An inspection robot's lidar, 265 g, looks out over the hood from a stand on the deck. This part carries one side of it; a second one, turned half round, carries the other. Taking the lidar's upright axis and the deck's top as datum, the lidar's flat underside is at a height of 104 mm, with M3 threads 18 mm to the side and 24 mm to front and rear. The deck has M4 threads 56 mm to the side and 18 mm to front and rear. The lidar's cable drops down the axis and needs 5 mm clear all round. Driving over sills shakes the lidar with up to 5 g. The robot maker needs 200 a year.

The load is small: 0.265 × 9.81 × 5 = 13 N, shared by two parts. What matters is a steady stand 104 mm high. A strip of 2 mm sheet, 62 mm wide and folded into a Z, does it with two bends and no welding. Taken as a cantilever, the upright sees 6.5 × 102 / 41 = 16 MPa.

I choose 5052-H32 because it folds at an inside radius of 2 mm, equal to its thickness, without cracking. The blank and its holes are laser cut.

The top flange runs inward under the lidar and stops 8 mm from the axis, so the pair leaves a 16 mm gap for the cable. The foot turns outward, to 66 mm, so a driver comes straight down on its screws. The holes are 3.2 mm above and 4.3 mm below. The shape is the same front and rear, so one part serves both sides.

CAD program (CadQuery, mm):

```python
"""Lidar bracket. One of two legs. The lidar's axis is at X = Y = 0; Z is measured from the floor, so the deck's top is at 308."""

import cadquery as cq

CLEAR = {2: 2.2, 2.5: 2.7, 3: 3.2, 4: 4.3, 5: 5.3, 6: 6.4, 8: 8.4}  # ISO 273, fine
LIDAR_Z = 412
TUB_Z = (107, 303)
DECK_T = 5
DECK_Z = TUB_Z[1] + DECK_T

LIDAR_HOLES, LIDAR_SHEET = (36, 48), 2
LIDAR_FEET = [(56, y) for y in (-18, 18)]

INSIDE = LIDAR_SHEET  # bend radii
OUTSIDE = INSIDE + LIDAR_SHEET

# The section of a sheet bent square at the top and at the foot
p = (
    cq.Workplane("XZ")
    .moveTo(8, LIDAR_Z - LIDAR_SHEET)
    .lineTo(38 - INSIDE, LIDAR_Z - LIDAR_SHEET)
    .tangentArcPoint((38, LIDAR_Z - OUTSIDE), relative=False)
    .lineTo(38, DECK_Z + OUTSIDE)
    .tangentArcPoint((38 + OUTSIDE, DECK_Z), relative=False)
    .lineTo(66, DECK_Z)
    .lineTo(66, DECK_Z + LIDAR_SHEET)
    .lineTo(38 + OUTSIDE, DECK_Z + LIDAR_SHEET)
    .tangentArcPoint((38 + LIDAR_SHEET, DECK_Z + OUTSIDE), relative=False)
    .lineTo(38 + LIDAR_SHEET, LIDAR_Z - OUTSIDE)
    .tangentArcPoint((38 - INSIDE, LIDAR_Z), relative=False)
    .lineTo(8, LIDAR_Z)
    .close()
    .extrude(62 / 2, both=True)
)

p = (
    p.copyWorkplane(cq.Workplane("XY", origin=(0, 0, DECK_Z + LIDAR_SHEET)))
    .pushPoints(LIDAR_FEET)
    .hole(CLEAR[4], LIDAR_SHEET)
)
p = (
    p.copyWorkplane(cq.Workplane("XY", origin=(0, 0, LIDAR_Z)))
    .rarray(*LIDAR_HOLES, 2, 2)
    .hole(CLEAR[3], LIDAR_SHEET)
)

result = p
```
